Four upright corners of a pedestal cabinet have to be closed without a sharp edge that people could walk into. Each corner wall lies on two horizontal frame plates with a corner radius of 60 mm, whose outer faces are 590 mm apart. The neighbouring flat walls and doors have their outer faces 2 mm outside the plates' edges, and end 1.5 mm short of the points where the corner radius begins. A worktop overhangs the plates by 5 mm. The walls carry no load but knocks, and are welded to the frame before it is coated. The yearly need is 800.

The wall is a quarter of a cylinder, so a laser-cut strip that is rolled to one radius does the job, with no forming tool. Plain rolling would leave both ends of so narrow a strip flat, so a four-roll machine pre-bends them first. DC01 rolls easily and welds to the frame.

At 2 mm thick the inside radius of 60 mm lies on the plates, and the outside radius of 62 mm is flush with the flat walls. The flat blank is about 96 mm wide (61 × π/2) and 590 mm high. The arc covers exactly 90°, so the 1.5 mm seam comes from the flat neighbours alone, and all four corners take the same piece.

The model, in OpenSCAD:

```openscad
// Corner panel. Its height runs along Y, up from its lower edge at y = 0; its outside touches z = 0 at x = 0.

$fn = 192;

CABINET = [1190, 400, 700];
CABINET_CORNER = 65;
WORKTOP = 25;
OVERHANG = 3;
SKIRT = 85;
PANEL = 2;
SKIN_CORNER = CABINET_CORNER - OVERHANG;
UNDER_TOP = CABINET[2] - WORKTOP;
PANEL_HEIGHT = UNDER_TOP - SKIRT;

module corner_profile() {
    intersection() {
        translate([0, SKIN_CORNER])
            difference() {
                circle(r = SKIN_CORNER);
                circle(r = SKIN_CORNER - PANEL);
            }
        square(SKIN_CORNER);
    }
}

translate([0, PANEL_HEIGHT, 0])
    rotate([90, 0, 0])
        linear_extrude(height = PANEL_HEIGHT)
            corner_profile();
```
